A board closes the underside of a bedside cabinet below its lower drawer, which hangs on slides and puts no load on it. The side frames are 440 mm apart; measured from the case front and foot, two rails with their tops 40 mm up support the board from 0 to 37 mm and from 477 to 514 mm back, and the cabinet's back panel begins at 514 mm. Wood screws of 3.5 mm rise 10 mm above the rails, 18.5 and 495.5 mm back, on the centreline and 160 mm to each side; the plinth in front ends 55 mm up, the drawer's lower edge passes at 58 mm, and the board is slid in from the rear of the glued case, 2,000 times a year.

With no drawer load to carry, the board mainly has to stay flat and fit. I cut it from 15 mm MDF, which hardly moves with the seasons. Lying on the rails, its top comes level with the plinth at 55 mm and leaves 3 mm under the drawer.

It measures 513.5 x 439 mm. That gives 0.5 mm of play at each side, so it slides into a case that is already glued, and 0.5 mm at the rear, so it cannot hold the back panel off its seat.

Six 2.5 mm pilot holes in the underside match the screws. They are 11 mm deep, which clears the 10 mm of screw and leaves 4 mm of board above.

CAD program (CadQuery, mm):

```python
"""Bottom. x runs rearward from the middle of the case's depth, so the case front is at x = -260;
z = 0 is the board's underside, 40 mm above the case's foot."""

import cadquery as cq

DEPTH = 520
WIDTH = 500
STILE_W = 43
STILE_T = 30
BOARD_T, PLY_T = 15, 6  # shelf, bottom and drawer walls; back and drawer bottoms
EDGE_PLAY = 0.5
PILOT_D = 2.5
PILOT_L = 11
BOARD_PLACES = (-160, 0, 160)
FRONT, REAR = -DEPTH / 2, DEPTH / 2 - PLY_T
INNER_W = WIDTH - 2 * STILE_T
RAIL_W = STILE_W - PLY_T
BOTTOM_W = INNER_W - 2 * EDGE_PLAY
BOARD_REAR = REAR - EDGE_PLAY
BOARD_SCREWS = [(x, y) for x in (FRONT + RAIL_W / 2, REAR - RAIL_W / 2) for y in BOARD_PLACES]

pilots = cq.Workplane("XY").pushPoints(BOARD_SCREWS).circle(PILOT_D / 2).extrude(PILOT_L)

bottom = (
    cq.Workplane("XY", origin=(FRONT, 0, 0))
    .box(BOARD_REAR - FRONT, BOTTOM_W, BOARD_T, centered=(False, True, False))
    .cut(pilots)
)

result = bottom
```
